If a robot's swivel overruns its switches and brake, something solid has to end the turn. Design the fixed stop that carries two bought polyurethane buffers.

- It stands on a flat, fixed steel plate 20 mm thick. Heights are from the plate, radii from the swivel axis.
- A round lug of Ø36 travels on radius 88, from 7 to 45 mm high. It must meet a buffer face on when it has turned 133° either way from the point opposite the stop.
- Buffers: Ø30, 30 mm high, each with an M8 stud 13 mm long.
- Room: a gear fills everything inside radius 67.5, a wall begins at radius 123, and turning screw heads pass overhead at 39 mm.
- Load: 360 N m at the lug, either way.
- Grease, no dirt. 10 a year.

360 N m on an 88 mm radius is 4.1 kN, always along the lug's path. Each flank is therefore square to that path at the point of contact, and stands 18 + 30 = 48 mm beyond the lug's centre: half the lug plus the buffer. The two flanks give a wedge, 19 mm wide toward the gear and 91 at its widest.

It is milled from C45, with an M8 hole 15 mm deep in each flank, 21 mm above the plate. There the whole buffer face lies within the lug's height, bar 1 mm.

Two Ø8 pins, one round and one diamond, take the blow in shear. It passes to one side of them, so the round one may take 4,400 N / 50 mm² = 88 MPa. Two M10 screws only hold the block down. Their heads are sunk 11 mm, because the block is 37 mm high and the passing screw heads leave just 2 mm above it.

The part in FreeCAD (millimetres):

```python
"""Stop block."""

import FreeCAD as App
import Part
from FreeCAD import Vector
from math import cos, radians, sin, tan

SWIVEL_RANGE = 120
OVERTRAVEL = 1
SWIVEL_BRAKING = 12
PITCH = {3: 0.5, 4: 0.7, 5: 0.8, 6: 1, 8: 1.25, 10: 1.5, 12: 1.75, 16: 2, 20: 2.5}
CLEARANCE = {3: 3.4, 4: 4.5, 5: 5.5, 6: 6.6, 8: 9, 10: 11, 12: 13.5, 16: 18}
COUNTERBORE = {4: 8, 5: 10, 6: 11, 8: 15, 10: 18, 16: 28}
Z = Vector(0, 0, 1)


def polar(radius, angle):
    return radius * cos(radians(angle)), radius * sin(radians(angle))


def bore(at, into, d, depth, drill, drilled):
    """A blind hole of diameter d, with the drilled core and its point beyond it."""
    return [
        Part.makeCylinder(d / 2, depth, at, into),
        Part.makeCylinder(drill / 2, drilled, at, into),
        Part.makeCone(drill / 2, 0, drill / 2 / tan(radians(70)), at + into * drilled, into),
    ]


LUG_CIRCLE = 176
LUG_AT = 270
LUG_D = 36
BUFFERS = {"Swivel buffer": (30, 30, 8, 13)}  # diameter and height, and the stud's
SWIVEL_STOP = SWIVEL_RANGE + OVERTRAVEL + SWIVEL_BRAKING
STOP_BLOCK_H = 37
SCREW_D, SCREW_GRIP, SCREW_SPOTS = 10, 26, ((0, 85), (0, 106))
DOWEL_D, DOWEL_LENGTH, DOWEL_SPOTS = 8, 20, ((-18, 104), (18, 104))


def buffer_seat(s):
    """The stop block's flank, square to the lug's path: its origin, the way into the block, and the way outward."""
    out = Vector(*polar(1, LUG_AT + s * SWIVEL_STOP), 0)
    onward = Z.cross(out) * s
    origin = out * (LUG_CIRCLE / 2) + onward * (LUG_D / 2 + BUFFERS["Swivel buffer"][1]) + Z * 21
    return origin, onward, out


SWIVEL_BUFFER_SEATS = [buffer_seat(s) for s in (1, -1)]
origin, _, out = SWIVEL_BUFFER_SEATS[0]
STOP_FLANK = [((origin + out * u).x, (origin + out * u).y) for u in (-30, 19)] + [(22, 118)]
STOP_BLOCK = STOP_FLANK + [(-x, y) for x, y in reversed(STOP_FLANK)]

corners = [Vector(x, y, 0) for x, y in STOP_BLOCK]
block = Part.Face(Part.makePolygon(corners + corners[:1])).extrude(Z * STOP_BLOCK_H)
block = block.makeFillet(2, [e for e in block.Edges if e.BoundBox.ZLength > STOP_BLOCK_H / 2])

holes = []
for x, y in SCREW_SPOTS:
    holes.append(Part.makeCylinder(CLEARANCE[SCREW_D] / 2, STOP_BLOCK_H, Vector(x, y, 0)))
    holes.append(Part.makeCylinder(COUNTERBORE[SCREW_D] / 2, STOP_BLOCK_H - SCREW_GRIP, Vector(x, y, SCREW_GRIP)))

for x, y in DOWEL_SPOTS:
    at, depth = Vector(x, y, 0), DOWEL_LENGTH / 2 + 1
    holes += bore(at, Z, DOWEL_D, depth, DOWEL_D - 0.2, depth + 1)
    holes.append(Part.makeCone(DOWEL_D / 2 + 0.5, DOWEL_D / 2, 0.5, at, Z))  # 45 degree chamfer at the mouth

_, _, stud, length = BUFFERS["Swivel buffer"]
for origin, onward, _ in SWIVEL_BUFFER_SEATS:
    depth = length + 2
    holes += bore(origin, onward, stud, depth, stud - PITCH[stud], depth + 2 * PITCH[stud])

for hole in holes:
    block = block.cut(hole)

result = block.removeSplitter()
Part.show(result)
```
